A servo reads its angle from a potentiometer below the output gear. We need a link between them with no lost motion, since any play there makes the servo hunt.

Measure down from the closed end of a pocket in the steel output gear. The pocket is 3.4 × 4.5 mm with 0.5 mm corners, slightly tapered, 4.0 mm deep and open below. The potentiometer's shaft is 3 mm brass with two flats that leave a blade 1.95 mm thick, from 2.6 to 4.6 mm down, in line with the pocket's centre; the flats face the pocket's long direction. A fixed post begins at 4.6 mm.

The wiper drags with 2 N mm. The gear, with the link already in it, is lowered blind over the blade. Travel is 190°, in light grease. We build 100,000 servos a year with one each.

Play is removed by a fork that springs onto the blade. Its jaws stand 1.85 mm apart for a 1.95 mm blade, so each bends by 0.05 mm. With jaws of 2.6 × 1.0 mm, a free length of about 2.85 mm and acetal at 2,800 MPa, each presses with 3 × 2,800 × 0.217 × 0.05 / 2.85³ = 3.9 N. On a blade 2.3 mm wide that resists about 9 N mm when new, over four times the wiper's drag. The jaws stay bent for years, and acetal held so loses about half its force: about 4.5 N mm remains, still over twice the drag.

Acetal springs back and slides well on brass, and one moulding makes base and jaws together. The part lies flat in the mould, parted through its middle.

The base is 1.0 mm thick and 0.08 mm larger than the pocket each way, so it presses in and stays; its chamfered back leads it in. The jaws have 0.4 mm lead-ins to find the blade blind. At 4.4 mm long, the fork stops 0.2 mm above the post.

The model, in OpenSCAD:

```openscad
// Potentiometer coupler. It lies flat: x = 0 is the back of its base, and the jaws reach along -X.

$fn = 96;

BREAK = 0.1;
POCKET = [3.4, 4.5];
POCKET_R = 0.5;
COUPLER_GRIP = 0.08;
COUPLER_L = 4.4;
COUPLER_BASE = 1.0;
JAW_W = 2.6;
JAW_T = 1.0;
JAW_GAP = 1.85;
JAW_RELIEF = 0.15;
JAW_LAND = 0.3;
JAW_LEAD = 0.4;

inner = JAW_GAP / 2 + JAW_RELIEF;
grip = JAW_GAP / 2;
land = JAW_LEAD - COUPLER_L;
eps = 0.01;

// Rounded plate, chamfered around its back face
module base() {
    r = POCKET_R + COUPLER_GRIP / 2;
    c = 2 * BREAK;
    y = (POCKET[1] + COUPLER_GRIP) / 2 - r;
    z = (POCKET[0] + COUPLER_GRIP) / 2 - r;
    rotate([90, 0, 90])
        hull()
            for (sy = [-1, 1], sz = [-1, 1])
                translate([sy * y, sz * z, -COUPLER_BASE]) {
                    cylinder(r = r, h = COUPLER_BASE - c);
                    translate([0, 0, COUPLER_BASE - c])
                        cylinder(r1 = r, r2 = r - c, h = c);
                }
}

// The jaw's root runs eps into the base
module jaw() {
    linear_extrude(JAW_W, center = true)
        polygon([
            [-COUPLER_BASE + eps, inner],
            [-COUPLER_BASE + eps, inner + JAW_T],
            [-COUPLER_L, inner + JAW_T],
            [-COUPLER_L, grip + JAW_LEAD],
            [land, grip],
            [land + JAW_LAND, grip],
            [land + 2 * JAW_LAND, inner]
        ]);
}

union() {
    base();
    jaw();
    mirror([0, 1, 0]) jaw();
}
```
